In a fire robot's hose inlet, a front spigot and a rear collar must be joined by a separate middle piece, because a sliding release sleeve is put on the spigot from behind. Distances run rearward from the middle piece's front face.

- Both neighbours have G2 male threads 20 mm long, and shoulders that must seat metal to metal. The spigot is of aluminium, the collar of brass.
- An O-ring of 60 × 2.5 mm seals each joint.
- The sleeve's bore is 72.3 mm; its rear end must stop against the front face.
- From 11 mm on, it lies in a cover notch 91 mm wide.
- Loads: 500 N of hose pull plus 12 bar proof pressure. The joints are tightened to 100 N m with a pin spanner.
- Fresh or dirty water, low mass.
- 60 are made each year.

I make this a threaded ring, turned from 6061-T6. A G2 thread runs right through, so both ends are cut in one line. The length of 42 mm takes two 20 mm threads with 2 mm between their tips, and both shoulders can seat.

Each end has a recess 65.6 mm across and 2 mm deep. It squeezes the 2.5 mm O-ring by 0.5 mm once the metal faces meet.

The front ring is 88 mm across: it gives the sleeve a broad stop. Behind it the outside tapers from 85 to 80 mm, which leaves at least 3 mm each side in the notch. Pressure on 65 mm and the hose pull add up to 4.5 kN. Even on the thinnest section, 1647 mm² at the rear recess, that would be only 2.7 MPa. A 5 mm hole takes the pin spanner.

In dirty water bare aluminium corrodes against the brass collar, which can spoil the rear O-ring's seat. So the ring is hard anodised all over, 25 µm thick, threads included, and sealed. Half of the coat grows outward, which narrows the thread's pitch diameter by 2 × 0.0125 / sin 27.5° = 0.054 mm; the thread is therefore cut 0.06 mm larger beforehand. End faces and recess floors grow alike, so the O-rings keep their squeeze.

CAD program (FreeCAD, mm):

```python
"""Inlet body, hard anodised 0.025 all over and sealed."""

import math
import FreeCAD as App
import Part
from FreeCAD import Vector

G_2 = (59.6, 2.309)
BODY_D, BODY_STEP, BODY_L = (88, 85, 80), 10, 42
BODY_RECESS = (65.6, 2)
HOOK_D, HOOK_DEPTH = 5, 5  # the hole for a pin spanner
BODY_HOOK = BODY_STEP / 2
CHAMFER = 1


def outline(corners):
    """A face in the XZ plane through corners (u, v)."""
    points = [Vector(u, 0, v) for u, v in corners]
    return Part.Face(Part.makePolygon(points + points[:1]))


def drill(d, depth, start, direction):
    """A blind hole from start that ends in the point of a 118 degree drill."""
    clear = 1  # the tool begins this far outside the part
    hole = Part.makeCylinder(d / 2, depth + clear, start - direction * clear, direction)
    point = Part.makeCone(d / 2, 0, d / 2 / math.tan(math.radians(59)), start + direction * depth, direction)
    return hole.fuse(point)


def hook_hole(d, z):
    """For a pin spanner, on the +x side of the diameter d."""
    return drill(HOOK_D, HOOK_DEPTH, Vector(d / 2, 0, z), Vector(-1, 0, 0))


ring, wide, narrow = [d / 2 for d in BODY_D]
bore = G_2[0] / 2  # G2, right through; its pitch diameter is cut 0.06 larger, for the coat
recess, recess_depth = BODY_RECESS[0] / 2, BODY_RECESS[1]

body = outline([
    (recess, 0),
    (ring - CHAMFER, 0),
    (ring, CHAMFER),
    (ring, BODY_STEP),
    (wide, BODY_STEP),
    (narrow, BODY_L),
    (recess, BODY_L),
    (recess, BODY_L - recess_depth),
    (bore, BODY_L - recess_depth),
    (bore, recess_depth),
    (recess, recess_depth),
]).revolve(Vector(0, 0, 0), Vector(0, 0, 1), 360)
body = body.cut(hook_hole(BODY_D[0], BODY_HOOK))

result = body
Part.show(result)
```
